- Holds the idler wheel of a model excavator's track and slides along the frame, so that a spring can keep the chain tight.
- Datum: the wheel's axis; x toward the spring, z across.
- Wheel: 17 mm wide, 51.2 mm over its rib, with a 1 mm shim on each side. Its 6 mm axle is 28 mm long and must not turn in the yoke.
- Guides: one slot 10.2 mm high and one 10.3 mm high, centred on the axis; side faces at z = ±14.5.
- Spring: 12 mm outside, on the x axis, round an M6 rod that the yoke carries. It presses with 260 N, and with about 380 N when a stone pushes the wheel back.
- Sand and water get in.
- 300 a year.

A fork does the job: two arms for the axle and a bridge for the spring's rod. I mill it from 6061-T6, since at 300 a year a casting would still need every working face machined.

It is 10 mm high, which leaves 0.1 to 0.15 mm at each guide face. Over the arms it measures 28.4 mm, 0.3 mm short of the guides' side faces. The arms stand 19.4 mm apart, so wheel and shims have 0.4 mm of float. The axle is pressed into reamed 5.98 mm holes.

The bridge starts 27 mm from the axis, 1.4 mm behind the wheel's rib, and is 7 mm thick. Its M6 hole leaves 4 mm of height. With 380 N in the middle of a 24 mm span the stress is 380 × 24 / 4 / 32.7 = 70 MPa, well inside the alloy's yield. Seven millimetres also give the M6 thread more than its own diameter.

The part in build123d (millimetres):

```python
"""Idler yoke."""

import math
from build123d import *

LEAD_IN = 0.3
X = Vector(1, 0, 0)
Z = Vector(0, 0, 1)
CUT = Mode.SUBTRACT
YOKE_H, YOKE_ARM, YOKE_BRIDGE = 10, (9.7, 14.2), (27, 34)
SPRING_GUIDE = (6, 60)
JOURNAL_D = 6


def rounded_corners(points, closed=True):
    """Lines and arcs through corners (x, y) or (x, y, radius)."""
    corners, n = [], len(points)
    for k, p in enumerate(points):
        at = Vector(*p[:2])
        if len(p) < 3:
            corners.append((at, None, at))
            continue
        a, b = ((Vector(*points[j % n][:2]) - at).normalized() for j in (k - 1, k + 1))
        half = math.acos(a.dot(b)) / 2
        corners.append((at + a * (p[2] / math.tan(half)), at + (a + b).normalized() * (p[2] / math.sin(half) - p[2]), at + b * (p[2] / math.tan(half))))
    edges = []
    for k, (start, middle, end) in enumerate(corners):
        if middle is not None:
            edges.append(Edge.make_three_point_arc(start, middle, end))
        if (closed or k < n - 1) and (corners[(k + 1) % n][0] - end).length > 1e-5:
            edges.append(Edge.make_line(end, corners[(k + 1) % n][0]))
    return Wire(edges)


def outline(*points):
    return Face(rounded_corners(points))


def prism(faces, start, end, plane=Plane.XY, mode=Mode.ADD):
    """Extrudes sketches on a plane from one offset to another."""
    faces = faces if isinstance(faces, list) else [faces]
    extrude([plane.offset(start) * f for f in faces], end - start, dir=plane.z_dir, mode=mode)


def seats(points, way):
    """Places for screws: each point lies on the face under the head, and way points out of that face."""
    return [Location(Plane(Vector(p), z_dir=way)) for p in points]


def seats_z(points, z, way=1):
    return seats([(p[0], p[1], z) for p in points], Z * way)


def bore(places, steps):
    """Cuts a round hole of steps (diameter, depth) under each place."""
    section = [(0, -steps[0][1]), *[(d / 2, -depth) for d, depth in steps], *([(0, -steps[-1][1])] if steps[-1][0] else [])]
    tool = Solid.revolve(Plane.XZ * outline(*section), 360, Axis.Z)
    add([place * tool for place in places], mode=CUT)


def drill(places, d, depth, start=0):
    bore(places, [(d, start), (d, start + depth)])


def ream(places, d, depth, start=0):
    """A through hole for a fit, with a lead-in at its mouth."""
    bore(places, [(d + 2 * LEAD_IN, start), (d, start + LEAD_IN), (d, start + depth)])


inner, outer = YOKE_ARM
with BuildPart() as yoke:
    prism(outline((-6, -outer), (YOKE_BRIDGE[1], -outer), (YOKE_BRIDGE[1], outer), (-6, outer), (-6, inner), (YOKE_BRIDGE[0], inner, 3), (YOKE_BRIDGE[0], -inner, 3), (-6, -inner)), -YOKE_H / 2, YOKE_H / 2, Plane.XZ)
    ream(seats_z([(0, 0)], outer), JOURNAL_D - 0.02, 2 * outer)
    drill(seats([(YOKE_BRIDGE[1], 0, 0)], X), SPRING_GUIDE[0], YOKE_BRIDGE[1] - YOKE_BRIDGE[0])

result = yoke.part
```
